- Needed: 36,000 a year, for the joint drives of a small robot.
- Job: first reduction after the motor, turning on a fixed pin.
- Datum: the pin's axis; heights from the drive's middle plane.
- Pin: hardened, 2.006 mm. It stands in a case boss about 4.1 mm across that ends at height 4.0. The case floor is at 2.0.
- Driven by a 10-tooth pinion, module 0.2, shifted +0.4, 7.3 mm away, heights 1.3 to 3.5.
- Drives a 45-tooth wheel, module 0.3, shifted −0.4, 8.55 mm away, heights 5.6 to 6.8. The wheel's rim passes over this gear.
- Another gear on the same pin starts at height 7.1.
- A case wall stands 6.6 mm from the axis beside the motor.
- Load: 4.9 mN m at the motor, 27,200 rpm unloaded. Greased.

The two centre distances fix the teeth: 63 on the wheel and 12 on the pinion. The pinion carries 4.9 x 6.3 = 31 mN m at a radius of 1.8 mm, or 17 N. On 1.2 mm of face that is about 160 MPa at the root, too much for plastic, so the gear is steel, case-hardened.

Wheel and pinion are one piece. Metal injection moulding forms both sets of teeth at once; a cutter for the pinion would need run-out room that the height doesn't give.

The pin's boss stands where the wheel has to be. I hollow the gear into a cup, 4.5 mm inside, that drops over the boss and leaves 0.1 mm above it. The cup ends at height 5.2, 0.4 mm under the passing wheel.

The bore is moulded at 1.8 mm and reamed to 2.03 mm, for 0.024 mm of play on the pin. A chamfer leads the reamer in.

CAD program (FreeCAD, mm):

```python
"""First gear."""

import math
import FreeCAD as App
import Part
from FreeCAD import Vector

PIN_BOSS_D, PIN_BOSS_TOP = 4, 4             # the long pin's seat rises into the first gear
STAGES = [(0.2, 10, 63), (0.3, 12, 45), (0.3, 12, 45), (0.4, 10, 40)]  # module, pinion, wheel: 354.4 to 1
SHIFT, BACKLASH = 0.4, 0.05                 # pinions shifted out, wheels in
GEAR_LEVELS = [(2.2, 3.3, 7.0), (5.6, 6.8, 9.1), (7.1, 8.9, 13.4)]  # foot, top of wheel, top of pinion
GEAR_BORE, CORED_BORE = 2.03, 1.8           # reamed to run on its pin, and as moulded


def polar(r, degrees):
    return Vector(r * math.cos(math.radians(degrees)), r * math.sin(math.radians(degrees)), 0)


def tan(degrees):
    return math.tan(math.radians(degrees))


def rounds(d, z0, z1, draft=0):
    """Boss or hole of diameter d at z0, narrowing by draft toward z1."""
    height = z1 - z0
    if draft:
        return Part.makeCone(d / 2, d / 2 - height * tan(draft), height, Vector(0, 0, z0))
    return Part.makeCylinder(d / 2, height, Vector(0, 0, z0))


def mouths(d, z, size):
    """Lead-in chamfer on a hole of diameter d that starts at z and runs up."""
    return rounds(d + 2 * size, z, z + size + 0.05, 45)


def involute(module, teeth, shift):
    """Spur gear face, 20 degrees, with a tooth on +x."""
    pitch = module * teeth / 2
    base, tip, root = pitch * math.cos(math.radians(20)), pitch + module * (0.9 + shift), pitch - module * (1.25 - shift)
    roll = lambda r: math.tan(math.acos(base / r)) - math.acos(base / r)
    half = lambda r: math.degrees((module * (math.pi / 2 + 2 * shift * tan(20)) - BACKLASH / 2) / (2 * pitch) + roll(pitch) - roll(max(r, base)))
    radii, edges = (root, (root + 2 * tip) / 3, tip), []
    for k in range(teeth):
        at = 360 * k / teeth
        rise, fall = ([polar(r, at + s * half(r)) for r in radii] for s in (-1, 1))
        edges += [
            Part.Arc(*rise).toShape(),
            Part.LineSegment(rise[2], fall[2]).toShape(),
            Part.Arc(*fall[::-1]).toShape(),
            Part.LineSegment(fall[0], polar(root, at + 360 / teeth - half(root))).toShape(),
        ]
    return Part.Face(Part.Wire(edges))


def teeth(stage, which, z0, z1):
    module, pinion, wheel = STAGES[stage]
    profile = involute(module, pinion, SHIFT) if which == "pinion" else involute(module, wheel, -SHIFT)
    return profile.translated(Vector(0, 0, z0)).extrude(Vector(0, 0, z1 - z0))


stage = 0

foot, top, end = GEAR_LEVELS[stage]
gear = teeth(stage, "wheel", foot, top)
pinion = teeth(stage + 1, "pinion", top, end)

# a cup over the pin's boss
thrust = PIN_BOSS_TOP + 0.1
cup = rounds(PIN_BOSS_D + 2.4, top, GEAR_LEVELS[1][0] - 0.4, 2)
gear = gear.fuse([pinion, cup]).removeSplitter()
gear = gear.cut(rounds(PIN_BOSS_D + 0.5, foot, thrust, 2))

gear = gear.cut(rounds(GEAR_BORE, foot, end))
gear = gear.cut(mouths(CORED_BORE, thrust, 0.4))

result = gear.removeSplitter()
Part.show(result)
```
